- Stiffens a narrow bay of a machine fence and joins its sheet panels.
- Posts are 50 mm square, 500 mm apart from middle to middle.
- The panels are 1.5 mm sheet, all in one plane. Between two of them a gap of 141 mm stays open; the part closes it and joins both edges. The lowest part has a panel above it only.
- On the outside it may stand out from the panels by up to 90 mm.
- A person may lean on it with 500 N.
- The bay must slip in between its posts.
- Three are used in each cell, so 60 a year.

Flat 1.5 mm sheet across the gap would be far too weak: 500 N in the middle gives over 1000 MPa. An angle turned on its corner solves both tasks. With legs of 100 mm its two edges lie 141 mm apart, exactly at the panels' edges, and its corner stands out by 71 mm.

That depth makes it stiff. The section has about 125,000 mm⁴, so the same 500 N over 444 mm gives only 16 MPa. A wall of 1.5 mm is therefore enough, and it matches the panels for welding.

The length is 444 mm, which leaves 3 mm to each post for fitting. The part is cold-formed S235 angle, sawn square at both ends, with no holes. Its sloping upper leg also gives no flat ledge to put things on.

The model, in OpenSCAD:

```openscad
// Short fence rib.
//
// Drawn with its corner on the x axis and its legs along y and z. In the fence it is turned by -45 degrees about x, so that the corner points outward, to -y.

$fn = 96;

BAY = 1000;
POST = [50, 50, 3];
PANEL_SHEET = 1.5;
PANEL_GAP = 3;
FENCE_RIB = 100;

bay = BAY / 2;
leg = FENCE_RIB;
wall = PANEL_SHEET;
length = bay - POST[0] - 2 * PANEL_GAP;

translate([-length / 2, 0, 0])
    rotate([90, 0, 90])
        linear_extrude(length)
            polygon([[0, 0], [leg, 0], [leg, wall], [wall, wall], [wall, leg], [0, leg]]);
```
